At each corner of a 2 t wheeled machine, wheel load has to get from a short post into the chassis. Design the piece that carries it inward.

Datum: x from the machine's centre line, z from the ground.
- The post is 80 mm square, centred at x = 675, from z = 220 to the deck's underside at z = 330. It stands on a pad whose top is at z = 220.
- The floor plate's top is at z = 92.
- A lengthwise rib, x = 530 to 540, ends against your piece between floor plate and deck.
- Below the pad, at the two rear corners, a castor swings through a radius of 127 mm about x = 675. The front corners have drive wheels, which don't swivel and stay outside x = 585.
- The battery slides past inside x = 215.

Load: 9 kN upward at the post, and 5.4 kN sideways at the ground when the machine turns on the spot. The machine works indoors. We need 160 a year.

The load enters at x = 675 and the rib stands at 535, so the piece works as a short bracket in one plane. A flat plate does that: 10 mm S235, laser cut and welded along its edges, with no bends.

From the post's face at x = 635 it runs inward to x = 300, past the rib, and so gets a long seam on both deck and floor plate. Outside the rib it must stop at z = 220, or the castor would strike it. The lower part ends at x = 540, which leaves 8 mm to the castor's sweep.

That step leaves a section 110 mm deep. Taken alone, without help from the deck, it sees 9,000 N × 135 mm / 20,170 mm³ = 60 MPa. The sideways force, 275 mm below the section's middle, adds about 80, which is still well under the steel's 235. The inner corner of the step is where stress gathers, so it has a 12 mm radius.

The part in build123d (millimetres):

```python
"""Castor web. Leads a corner wheel's load into rib, deck and floor plate."""

import math
from build123d import *

FLOOR_TOP = 92
DECK_Z = 330
RIB_T = 10
CASTOR_PAD = 15
RIB_X = 535
PEDESTAL_POST = 80
CORNER_X = 675
CASTOR_TOP = 205
X, Y, Z = Vector(1, 0, 0), Vector(0, 1, 0), Vector(0, 0, 1)
AXES = {"x": X, "y": Y, "z": Z}


def across(axis, w):
    return {"x": Plane.YZ.offset(w), "y": Plane.XZ.offset(-w), "z": Plane.XY.offset(w)}[axis]


def upward(sketch):
    face = sketch.face()
    return face if face.normal_at().Z > 0 else -face


def outline(points):
    """A polygon; a third number rounds that corner."""
    with BuildSketch() as sketch:
        with BuildLine():
            Polyline([p[:2] for p in points], close=True)
        make_face()
        for u, v, radius in (p for p in points if len(p) > 2):
            fillet(sketch.vertices().sort_by_distance((u, v, 0))[0], radius)
    return upward(sketch.sketch)


def prism(axis, sketch, w0, w1, mode=Mode.ADD):
    return extrude([across(axis, w0) * face for face in sketch.faces()], abs(w1 - w0), dir=AXES[axis] * math.copysign(1, w1 - w0), mode=mode)


rib, post_face, pad = RIB_X + RIB_T / 2, CORNER_X - PEDESTAL_POST / 2, CASTOR_TOP + CASTOR_PAD
with BuildPart() as part:
    prism("y", outline([(300, FLOOR_TOP), (rib, FLOOR_TOP), (rib, pad, 12), (post_face, pad), (post_face, DECK_Z), (300, DECK_Z)]), -RIB_T / 2, RIB_T / 2)

result = part.part
```
